Please design the top cover of a spraying drone's electronics bay. It sheds rain and spray, and the owner takes it off for every repair, lifting it straight up. Heights are from the plane of the arm axes, positions from the middle of the craft, X toward the tail.

The lower cover's rim stands 2.4 mm above the plane. Outside, it measures 193.8 mm to the nose, 167.8 to the tail, 135.8 to each side and 158.8 to the 45° corner faces. Four M3 posts at (±45, ±88) end at 52 mm. The tallest box, 64 x 44 mm at (-96, 0), reaches 40 mm, and leads arch to about 48 mm near the middle.

Four arms leave at 45° to X through grommets for 36 mm holes, and a mast at the tail through one for 18 mm; both covers share these holes. The mast carries an antenna whose near edge is at X = 173. Yearly need: 400.

Lifting straight up past the antenna sets the tail: the rim ends at 170 mm, 3 mm short of it. The nose runs to 196 mm. All round, the rim passes 2.4 mm below the arm plane and outside the lower cover, so water runs over the joint. The flanks draw in from the rim up, so at the lower cover's edge, 4.8 mm higher, the gap is about 0.4 mm, and only 0.2 mm at the nose. Formed sheet varies by more than that, so the nose may rub there and has to spring over.

It is vacuum formed from 2 mm ASA on a raised tool, which suits 400 a year and a part this size. The flanks come out about 1.4 mm thick and draw in all the way to a crown at 72 mm, so the shell releases and clears the leads.

The posts end well below the crown. I sink four conical dimples to them, each with a flat land 10 mm across and 1.8 mm thick that rests on its post. The cones open at 45° a side, which the sheet can follow and a key can enter. The dimples do not drain: their lowest lip is about 6 mm above the land, so rain stands that deep over each screw. So I put a rubber sealing washer, 8 mm across and 1 mm thick, under each screw head to keep it out of the bay. With the washer squeezed to 0.8 mm, an M3 x 8 screw still reaches 5.4 mm into its post. Half-round openings in the rim close over the arm and mast grommets.

The part in build123d (millimetres):

```python
"""Canopy."""

import functools
import math
from build123d import *

UP = (Align.CENTER, Align.CENTER, Align.MIN)
DOWN = (Align.CENTER, Align.CENTER, Align.MAX)
CLEAR = {3: 3.4, 4: 4.5, 5: 5.5}  # clearance holes for M3, M4 and M5


def sin(angle):
    return math.sin(math.radians(angle))


def cos(angle):
    return math.cos(math.radians(angle))


def tan(angle):
    return math.tan(math.radians(angle))


def polar(radius, *angles):
    return [(radius * cos(a), radius * sin(a)) for a in angles]


def corners(x, y):
    return [(x, y), (-x, y), (-x, -y), (x, -y)]


ARM_Z = 430
ARM_HEADINGS = (45, 135, 225, 315)
PLATE_T, PLATE_GAP = 2, 40
PLATE_TOP = ARM_Z + PLATE_GAP / 2 + PLATE_T
SEAM_LAP = 2.4
FLANK_WALL = 1.4
LAND_WALL = 1.8
SHELL_RIM = (-SEAM_LAP, 196, 170, 138, 161, 40)
CANOPY = [SHELL_RIM, (42, 192, 167, 135, 158, 40), (70, 142, 160, 116, 138, 52), (72, 26, 58, 27, 37, 15)]
CANOPY_POST_L = 30
CANOPY_POSTS = corners(45, 88)
CANOPY_LAND = PLATE_TOP - ARM_Z + CANOPY_POST_L + LAND_WALL
DIMPLE_R, DIMPLE_FLARE = 5, 45
ARM_PORT = 36
MAST_PORT = 18
PORT_START = 180
PORT_L = 40
SEAM_PORTS = [*((heading, ARM_PORT) for heading in ARM_HEADINGS), (0, MAST_PORT)]


def bore(d, depth):
    """A plain hole that goes down from each of the present locations."""
    Cylinder(d / 2, depth, align=DOWN, mode=Mode.SUBTRACT)


def octagon(nose, tail, half, corner, radius):
    """The plan of the shell: its corner faces stand square to the arms."""
    reach, shift = corner * math.sqrt(2), max(tail - nose, 0) / 2
    side = [(tail, reach - tail + shift), (reach - half + shift, half), (half - reach + shift, half), (-nose, reach - nose - shift)]
    with BuildSketch() as plan:
        Polygon(*side, *[(x, -y) for x, y in reversed(side)], align=None)
        fillet(plan.vertices(), radius)
    return plan.sketch


def shell_body(rows, wall=0.0, steps=12):
    """The solid that a shell encloses, or with wall the room inside it."""
    sections = []
    for k in range(steps + 1):
        t, u = k / steps, 1 - k / steps
        z, *sizes = [u ** 3 * a + 3 * u * u * t * b + 3 * u * t * t * c + t ** 3 * d for a, b, c, d in zip(*rows)]
        rise, _, _, spread, *_ = [u * u * (b - a) + 2 * u * t * (c - b) + t * t * (d - c) for a, b, c, d in zip(*rows)]
        lean = math.atan2(-spread, rise)
        sink = 0 if k == 0 else wall if k == steps else wall * math.sin(lean)
        sections.append(Pos(0, 0, z - sink) * octagon(*(size - wall * math.cos(lean) for size in sizes)))
    with BuildPart() as body:
        loft(sections)
    return body.part


@functools.cache
def canopy_body(inside=False):
    wall = LAND_WALL if inside else 0
    radius = DIMPLE_R + wall * tan(45 - DIMPLE_FLARE / 2)
    with BuildPart() as body:
        add(shell_body(CANOPY, FLANK_WALL if inside else 0))
        with Locations(*[(x, y, CANOPY_LAND - wall) for x, y in CANOPY_POSTS]):  # lands for the screws and their sealing washers
            Cone(radius, radius + 25 * tan(DIMPLE_FLARE), 25, align=UP, mode=Mode.SUBTRACT)
    return body.part


def seam_ports():
    """Half of each opening for the arms and the mast."""
    for heading, d in SEAM_PORTS:
        with Locations(Plane(*polar(PORT_START, heading), z_dir=(cos(heading), sin(heading), 0))):
            bore(d, PORT_L)


with BuildPart() as canopy:
    add(canopy_body())
    add(canopy_body(inside=True), mode=Mode.SUBTRACT)
    seam_ports()
    with Locations(*CANOPY_POSTS):
        Hole(CLEAR[3] / 2)

result = canopy.part
```
